Coolant leaves a tool holder beside the spindle and has to be thrown on to the cutting tool. This part carries it from the outlet fitting.

Measured along the tool's axis from the outlet's centre, and square to it:
- The fitting takes 6 mm tube with a 4 mm way. The tube starts at 11, parallel to the tool's axis and 49 mm from it.
- The union nut covers the tube up to 22.5, so the tube must be straight at least that far.
- The collet nut is 42 mm across up to 61.3, then narrows to 41 at 62.3 and to 31 at its end, 63.8. The pipe must clear it by 5 mm.
- The jet should meet the tool's axis 25 to 40 mm beyond the collet nut.
- Nothing may reach past 80.
- Emulsion at 20 bar; the setter may want to trim the aim by hand.
- 300 a year.

The setter trims the aim by hand, so the pipe is soft copper, 6 mm across with a 1 mm wall. At 20 bar the wall carries 2 MPa x 4 / (2 x 1) = 4 MPa, which is very little.

It is cut to length and bent once. The first 14 mm is straight and ends 2.5 mm past the union nut. A bend of 55 mm radius then turns it 45° toward the tool. The radius is over nine times the diameter, so the tube bends without flattening. A straight 7 mm tip steadies the jet.

The mouth lies 69 mm along the axis and 28 mm from it. At 45° the jet meets the tool at 97 mm, which is 33 mm beyond the collet nut. The pipe passes the nut's edge with about 7 mm to spare.

The part in OpenSCAD (millimetres):

```openscad
// Pipe. The origin is the centre of the tube's inlet end, 11 mm from the outlet's centre and 49 mm from the tool's axis.
// +X runs parallel to the tool's axis, toward the cutting tool; +Y points square to that axis, toward it.

$fn = 96;

PIPE_D = 6;
PIPE_WALL = 1;
PIPE_RUN = 14;
PIPE_R = 55;
PIPE_BEND = 45;
PIPE_TIP = 7;

BEND_STEPS = 48;
eps = 0.01;

// Round bar along the path, lengthened by extra at both ends
module bar(r, extra = 0) {
    bend = [for (i = [0 : BEND_STEPS])
        let (a = PIPE_BEND * i / BEND_STEPS)
        [PIPE_RUN + PIPE_R * sin(a), PIPE_R * (1 - cos(a)), a]];
    end = bend[BEND_STEPS];
    tip = PIPE_TIP + extra;

    // Each station is [x, y, heading]
    path = concat(
        [[-extra, 0, 0]],
        bend,
        [[end[0] + tip * cos(PIPE_BEND), end[1] + tip * sin(PIPE_BEND), PIPE_BEND]]
    );
    n = $fn;
    last = len(path) - 1;

    polyhedron(
        points = [for (p = path, j = [0 : n - 1])
            let (t = 360 * j / n)
            [p[0] - r * cos(t) * sin(p[2]),
             p[1] + r * cos(t) * cos(p[2]),
             r * sin(t)]],
        faces = concat(
            [[for (j = [0 : n - 1]) j]],
            [for (i = [0 : last - 1], j = [0 : n - 1])
                let (k = (j + 1) % n)
                [i * n + k, i * n + j, (i + 1) * n + j, (i + 1) * n + k]],
            [[for (j = [n - 1 : -1 : 0]) last * n + j]]
        ),
        convexity = 4
    );
}

module pipe() {
    difference() {
        bar(PIPE_D / 2);
        bar(PIPE_D / 2 - PIPE_WALL, eps);
    }
}

pipe();
```
